Background: in the wrist joints of a robot arm, the motor shaft's front bearing sits between motor and gear. This part holds that bearing and is clamped by the gear. Depths count from a step in the housing, toward the gear.

Requirements:
- Housing: aluminium, bore 70.01 mm, step at depth 0. The gear, 70 mm in diameter, lies in the same bore on the part's other side.
- Eight M3 gear screws pass through on a 64 mm circle, the first at 22.5°.
- Bearing 17 x 26 x 5 mm, at depth 0 to 5. Its outer ring must be free to slide.
- A wave washer, 25.6 x 21.4 mm, pushes that ring toward the motor with 18 N; fitted height 1.1 mm.
- The gear's cup leaves a room 34 mm in diameter and 15 mm deep behind its brim.
- The gear's cam must run true within 0.02 mm.
- 6,000 a year.

The bearing must be true to the gear, so rim and bearing pocket have to be true to each other. A turned piece gives both from one chucking. I take 6061-T6, which grows with the aluminium housing and keeps the 0.01 mm of play in its bore.

A plain disc thick enough for bearing and spring would push the gear outward. So the clamped rim is only 3 mm thick, and the pocket continues in a hub that reaches 4.6 mm into the gear's empty cup. The hub is 31 mm across, 1.5 mm clear of the cup all round.

The pocket is 26.01 mm wide, so the outer ring slides. Its depth of 6.1 mm is the bearing's 5 plus the washer's 1.1. A lip of 1.5 mm carries the washer, and its 21.4 mm opening clears the shaft. Eight 3.4 mm holes let the gear screws through; they clamp the plate without screws of its own.

The model, in CadQuery:

```python
"""Small bearing plate."""

import cadquery as cq

CLEARANCE = {2.5: 2.7, 3: 3.4, 4: 4.5, 5: 5.5, 6: 6.6, 8: 8.5, 10: 10.5}
LEAD = 0.3  # lead-in chamfers
WAVE_SQUEEZE = 0.5  # wave washers are drawn so much higher than their room

wall = 2.5
screw = 3
gear_d = 70
gear_screws, gear_screw_r = 8, 32
bearing_d, bearing_w = 26, 5
lip_t, bearing_plate_t = 1.5, 3
preload_spring = (25.6, 21.4, 0.3, 1.6)


def bearing_plate_sides():
    """Outside and bore of the bearing plate; z = 0 seats in the housing."""
    r, t, seat = gear_d / 2, bearing_plate_t, bearing_d / 2 + 0.005
    floor = WAVE_SQUEEZE - bearing_w - preload_spring[3]
    low, hub = floor - lip_t, bearing_d / 2 + wall
    return ([(hub - LEAD, low), (hub, low + LEAD), (hub, -t), (r - LEAD, -t), (r, LEAD - t), (r, -0.5), (r - 0.5, 0)],
            [(seat + LEAD, 0), (seat, -LEAD), (seat, floor), (preload_spring[1] / 2, floor), (preload_spring[1] / 2, low)])


outside, bore = bearing_plate_sides()
piece = (
    cq.Workplane("XZ")
    .polyline(outside + bore)
    .close()
    .revolve(360, (0, 0, 0), (0, 1, 0))
    .faces(">Z")
    .workplane(origin=(0, 0, 0))
    .polarArray(gear_screw_r, 180 / gear_screws, 360, gear_screws)
    .hole(CLEARANCE[screw])
)

result = piece
```
